- Plain bearing for the fast gears of a servo; four in each, 80,000 a year.
- It goes into a blind or backed seat in glass-filled nylon, 2.5 mm across and 1.2 deep, with a 0.1 mm chamfer at the mouth. Its outer face must end flush.
- The journal in it is hardened, ground steel, 1.48 mm across and 1.1 long, with a 0.25 chamfer. Its shoulder runs 0.1 mm off the bush.
- Load: up to 37 N radial at stall. Speed: up to 7,300 rpm, lightly loaded.
- Greased once, for life.
- During assembly a cover with several bushes is lowered over several journals at once.
- The bore sets a gear's centre: within 0.02 mm of the outside.

Steel running straight in nylon would wear the hole and let the gear's centre drift. A brass sleeve gives the journal a hard, greased bore and spreads the load: 37 N over 2.5 × 1.2 mm is about 12 MPa on the nylon.

C360 turns cleanly from bar, and outside and bore come from one chucking, which keeps them concentric. The bore is then sized to 1.5 mm, for 0.02 mm of play on the journal.

The outside is 2.53 mm, a press of 0.03 in the seat. The nylon gives way far more than the brass, so the bore hardly closes. The length equals the seat's depth, 1.2 mm, and the face ends flush.

One end has a 0.1 mm chamfer outside and goes in first. The other has its bore opened to 1.6 mm, which helps several journals find their holes together.

The model, in OpenSCAD:

```openscad
// Short bush.

$fn = 96;

JOURNAL_D = 1.5;
BUSH_D = 2.5;
BUSH_PRESS = 0.03;
BUSH_CHAMFER = 0.1;
BUSH_MOUTH = 1.6;
SHORT_BUSH = 1.2;
length = SHORT_BUSH;

module bush() {
    outer_r = (BUSH_D + BUSH_PRESS) / 2;
    bore_r = JOURNAL_D / 2;
    mouth_r = BUSH_MOUTH / 2;

    rotate_extrude()
        polygon([
            [bore_r, 0],
            [outer_r - BUSH_CHAMFER, 0],
            [outer_r, BUSH_CHAMFER],
            [outer_r, length],
            [mouth_r, length],
            [bore_r, length - (mouth_r - bore_r)]  // 90 degree countersink
        ]);
}

bush();
```
